Stones must be kept out of the openings in the right track beam of an underwater crawler, and this cover is to do it on the outer side. It is held by three M6 screws on 14 mm spacers that stand on the beam's outer face. With x forward from the track's middle and heights from the floor, the screws are at x = -200, 150 and 520, all 140 mm high. The openings are two spanner windows in that face, 32 mm wide and 66 mm high, centred at x = 32 and 84, 129 mm high, and a 40 mm wide slot for the idler in the beam's top, 192 mm high, from x = 295 to 485, where the top ends; the beam's sides run on to x = 540. Silt gets in all the same, for the beam is open below; the wheels have seals against it. The track's edge is only 22 mm outside the beam's face, and nothing may stick out past it. The belt's inner side runs 257 mm high, then turns down round a centre at x = 468, 143 mm high, on a 114 mm radius. When a stone jams in the track, that centre gives way by up to 16 mm to the rear. The roller screws, 79 mm high, should stay within reach. Forty a year; the cover only has to stand stones brushing past.

A cover that carries no real load can be thin sheet, so it is 3 mm S235, laser cut, folded once and painted. With the spacer and a low button head it stands 20.3 mm off the beam, inside the track's edge.

It is 803 mm long and reaches from 100 to 245 mm high. The lower edge leaves the roller screws open, and the upper one stays 12 mm under the belt. Stones under 15 mm can still get in behind the lower edge. Stones of up to 65 mm can still reach the idler's slot over the beam's top, from behind the cover's rear end, 535 mm away, and from the track's inner side, which needs a cover of its own. The top is folded in by 24 mm, which stiffens the long free edge.

At the front the cover ends in one arc, of 111 mm radius round x = 452, 143 mm high, where the turning centre lies when it has given way. Left square, the top corner would lie 139 mm from the turning centre, in the path of a belt whose inside is at 114 mm. A slant and a straight front edge, 11 mm further back, would clear the belt too, but the gap to it would grow to 30 mm, and stones of that size could get in at the beam's open end. The arc keeps 3 mm to the belt when the turning centre has given way. Stones of up to 19 mm can still get in there, for the belt needs that room. The fold ends at x = 496, where the arc would meet it, and a notch 11 mm deep in front of it lets it be bent. The fold's front corner clears the belt by 8 mm, and by 3 mm when the turning centre has given way.

The 7 mm holes leave the M6 screws some play for a welded beam. The sheet has no other openings. A 66 × 22 mm slot near the top would fit no neighbour, and would let stones of up to 22 mm in over the beam, from where they can reach the idler's slot, while the gap under the belt passes only 12 mm.

The part in CadQuery (millimetres):

```python
"""Right side plate."""

from math import sqrt
import cadquery as cq

SIDE_T = 3
SIDE_X = (-240, 496)  # the fold's ends
SIDE_Z = (100, 245)
SIDE_FOLD = 24
SIDE_ARC = (452, 143, 111)  # the front edge: 3 mm inside the belt when its turning centre has given way
SIDE_SCREWS = [(-200, 140), (150, 140), (520, 140)]


def arc_x(z):
    """Where the front edge is at the height z."""
    x, centre_z, r = SIDE_ARC
    return x + sqrt(r**2 - (z - centre_z) ** 2)


def make_right_side_plate():
    """Covers the openings in the track beam; its top edge is folded in. Its inner face lies on y = 0."""
    top, nose = SIDE_Z[1] - SIDE_T, SIDE_X[1]
    end = SIDE_ARC[0] + SIDE_ARC[2] + 1  # the arc is cut from a slightly longer sheet
    sheet = (
        cq.Workplane("YZ", origin=(SIDE_X[0], 0, 0))
        .moveTo(SIDE_FOLD, top)
        .lineTo(SIDE_T, top)
        .tangentArcPoint((0, top - SIDE_T), relative=False)
        .lineTo(0, SIDE_Z[0])
        .lineTo(-SIDE_T, SIDE_Z[0])
        .lineTo(-SIDE_T, top - SIDE_T)
        .tangentArcPoint((SIDE_T, SIDE_Z[1]), relative=False)
        .lineTo(SIDE_FOLD, SIDE_Z[1])
        .close()
        .extrude(end - SIDE_X[0])
    )
    profile = (
        cq.Workplane("XZ")
        .moveTo(SIDE_X[0], SIDE_Z[0])
        .lineTo(arc_x(SIDE_Z[0]), SIDE_Z[0])
        .threePointArc((SIDE_ARC[0] + SIDE_ARC[2], SIDE_ARC[1]), (arc_x(top - 8), top - 8))
        .lineTo(nose, top - 8)
        .lineTo(nose, SIDE_Z[1])  # ends the fold
        .lineTo(SIDE_X[0], SIDE_Z[1])
        .close()
        .pushPoints(SIDE_SCREWS)
        .circle(7 / 2)
        .extrude(SIDE_FOLD, both=True)
    )
    return sheet.intersect(profile)


result = make_right_side_plate()
```
